Two openings of a cast-iron water pump, one for filling and one for draining, need a closure that a fitter can undo with a spanner every winter for years. Each opening is a G1/4 port (13.16 mm, pitch 1.337) threaded at least 13 mm deep below a flat seat about 20 mm across, and a copper washer 13.4 × 18 × 1.5 mm lies on the seat; above the filling port, a flange leaves 37 mm of height. Water stands behind the closure at 12 bar and up to 70 °C, tightening takes 15 N·m, and at two per pump the need is 12,000 a year.

Brass does not rust into an iron port, so the plug still comes out after years in water. C360 cuts freely, and the plug is turned from hexagon bar whose flats stay as the spanner faces: 17.46 mm (11/16 in), the nearest inch-size bar to a 17 mm head, so it takes an 11/16 in spanner.

The head is 5.5 mm high and bears on the copper washer. Below it the shank is 12 mm long. With the washer in place it reaches 10.5 mm into the port, so it cannot bottom in 13 mm of thread. A neck of Ø11 × 2 mm lies below the thread's root and lets the tool run out, and a 1 mm chamfer starts the thread.

Pressure is no issue: 1.2 × π/4 × 13.16² = 163 N. To come out, the plug needs 17.5 mm of the 37 mm above the seat.

The model, in CadQuery:

```python
"""Plug."""

import math
import cadquery as cq

PLUG_D = 13.16
PLUG_L = 12
PLUG_HEAD = 5.5
PLUG_AF = 11 / 16 * 25.4  # the nearest hexagon bar to 17
PLUG_NECK_D, PLUG_NECK_L, PLUG_LEAD = 11, 2, 1


# A hexagon on z = 0 with its corners turned off at the top
corner = PLUG_AF / math.sqrt(3)
drop = 0.8 * (corner + 0.1 - PLUG_AF / 2)
turned = (
    cq.Workplane("XZ")
    .polyline([
        (0, 0),
        (corner + 0.1, 0),
        (corner + 0.1, PLUG_HEAD - drop),
        (PLUG_AF / 2 - 0.05, PLUG_HEAD),
        (0, PLUG_HEAD),
    ])
    .close()
    .revolve(360, (0, 0, 0), (0, 1, 0))
)
head = cq.Workplane("XY").polygon(6, 2 * corner).extrude(PLUG_HEAD).intersect(turned)

r, root = PLUG_D / 2, PLUG_NECK_D / 2
shank = (
    cq.Workplane("XZ")
    .polyline([
        (0, 0),
        (root, 0),
        (root, -PLUG_NECK_L),
        (r, -PLUG_NECK_L),
        (r, PLUG_LEAD - PLUG_L),
        (r - PLUG_LEAD, -PLUG_L),
        (0, -PLUG_L),
    ])
    .close()
    .revolve(360, (0, 0, 0), (0, 1, 0))
)

result = head.union(shank)
```
